Behind the nose of a small electric aircraft, a cross frame must hold the front of the battery tray and stop the battery from sliding forward. Its front face is at station 83 (mm behind the nose); heights are from the fuselage's seam.

- Shell at that station: 66.5 wide outside at the seam, 41.7 deep below it, 1 mm wall. The frame is bonded to the lower half.
- A skirt 1.7 thick lies inside the shell behind the seam and reaches 6 below it.
- Battery tray: 3 thick, top at height −30, with a tab 24 wide.
- Battery: 700 g, 50 wide, from height −30 to 20, starting at station 87. At 4 g it pushes forward with 27 N.
- An airspeed sensor, 22 wide, is stuck to the front face between heights −13 and 3. Its lead crosses above height 4.
- Dry interior, 0 to 40 °C.
- 120 frames a year.

All the interfaces lie in one plane, so this is a flat piece: 3 mm plywood, laser-cut. It bonds well and needs no tool.

The outline follows the inside of the shell with 0.15 mm for glue, taken at the frame's smaller face so that it seats in the tapering nose. More than 100 mm of edge is glued. The battery's 27 N on 300 mm² is only 0.09 MPa.

Notches at both sides clear the seam's skirt, by 0.1 mm below it and at least 0.5 mm beside it. The top edge stops at height 3.5. That backs the whole sensor, leaves the way free for its lead, and still stands 33 mm up the battery's front.

The tray's tab enters a slot 24.2 × 3.2 mm, which gives 0.1 mm on each side. Under the sensor there is a window of 36 × 9 mm with 4 mm corners.

The model, in CadQuery:

```python
"""Nose frame."""

import math
import cadquery as cq

SIDES = (1, -1)
BOND = 0.15  # glue line
PLY = 3
FUSELAGE = [(0, 2.8, 2.8, 2.8), (3, 6.8, 5.8, 7), (9, 11.8, 9.5, 12), (26, 19, 15.5, 21), (68, 30, 26, 37), (139, 43.5, 39, 56), (210, 52.5, 47, 66),
            (280, 56, 50, 70), (350, 55, 49, 69), (420, 50.5, 44, 63), (494, 43.5, 37, 52), (565, 36, 30, 41), (660, 29.5, 24, 31), (740, 25.5, 20, 26),
            (850, 21, 16, 22), (930, 18.5, 13, 20.5), (990, 15.5, 9, 17), (1030, 10.5, 7.5, 11), (1050, 5, 7, 5)]
FULLNESS, DRAFT = 2.5, 3
SHELL_WALL = 1.0
INSIDE = SHELL_WALL + BOND
STRIP_LAP = 6
RIM_WALL = 1.7
NOSE_FRAME = 83
BATTERY_FLOOR = -30
TAB, TAB_PLAY = 24, 0.1
WING_ROOT = 68
LEAN = math.tan(math.radians(DRAFT))
FRAME_TOP = 3.5


def through(rows, at):
    """The values at a place on smooth curves that pass through the rows and never overshoot them."""
    steps = [b[0] - a[0] for a, b in zip(rows, rows[1:])]
    rates = [[(v - u) / h for u, v in zip(a[1:], b[1:])] for a, b, h in zip(rows, rows[1:], steps)]
    between = [[3 * (g + h) * p * q / ((2 * g + h) * p + (g + 2 * h) * q) if p * q > 0 else 0 for p, q in zip(a, b)] for a, b, g, h in zip(rates, rates[1:], steps, steps[1:])]
    slopes = [rates[0], *between, rates[-1]]
    k = min(max(sum(r[0] <= at for r in rows) - 1, 0), len(steps) - 1)
    t, h = (at - rows[k][0]) / steps[k], steps[k]
    return [(1 + 2 * t) * (1 - t) ** 2 * a + t * (1 - t) ** 2 * h * p + t * t * (3 - 2 * t) * b + t * t * (t - 1) * h * q
            for a, b, p, q in zip(rows[k][1:], rows[k + 1][1:], slopes[k], slopes[k + 1])]


def polar(radius, angle):
    return radius * math.cos(math.radians(angle)), radius * math.sin(math.radians(angle))


def hull_sizes(station, inset=0):
    sizes = zip(through(FUSELAGE, station), through(FUSELAGE, station - 0.5), through(FUSELAGE, station + 0.5))
    return [size - inset * math.hypot(1, after - before) for size, before, after in sizes]


def hull_width(station, z, inset=0):
    """The fuselage's half width at a height above the parting."""
    wide, high, deep = hull_sizes(station, inset)
    return (wide - LEAN * z) * (1 - (z / high) ** FULLNESS) ** (1 / FULLNESS)


def hull_point(station, turn, inset=0):
    """A point of the fuselage's lower half, laid flat: turn runs from 0 at the right rim to 180 at the left one."""
    wide, high, deep = hull_sizes(station, inset)
    across, up = polar(1, turn)
    full = (abs(across) ** FULLNESS + abs(up) ** FULLNESS) ** (-1 / FULLNESS)
    drop = deep * up * full
    return (wide - LEAN * drop) * across * full, -drop


# The fuselage's inside at the smaller of the frame's two faces
points = [hull_point(NOSE_FRAME, 180 * k / 16, INSIDE) for k in range(17)]
step = math.dist(points[0], points[1])
frame = (
    cq.Workplane("XY")
    .spline(points, tangents=[(-LEAN * step, -step), (-LEAN * step, step)], parameters=list(range(17)), scale=False)
    .lineTo(points[-1][0], FRAME_TOP)
    .lineTo(points[0][0], FRAME_TOP)
    .close()
    .extrude(PLY)
)

# Notches for what lies behind the seams
notch = hull_width(NOSE_FRAME, STRIP_LAP, INSIDE + RIM_WALL + 0.3) - TAB_PLAY
frame = (
    frame.pushPoints([(side * (notch + WING_ROOT) / 2, 0) for side in SIDES])
    .rect(WING_ROOT - notch, 2 * (STRIP_LAP + TAB_PLAY))
    .cutBlind(PLY)
)

# Rounded window
window = cq.Workplane("XY").center(0, -19.5).rect(36, 9).extrude(PLY).edges("|Z").fillet(4)
frame = frame.cut(window)

# Slot for the battery floor's tab
slot = (
    cq.Workplane("XY")
    .center(0, BATTERY_FLOOR - PLY / 2)
    .rect(TAB + 2 * TAB_PLAY, PLY + 2 * TAB_PLAY)
    .extrude(PLY)
)
result = frame.cut(slot)
```
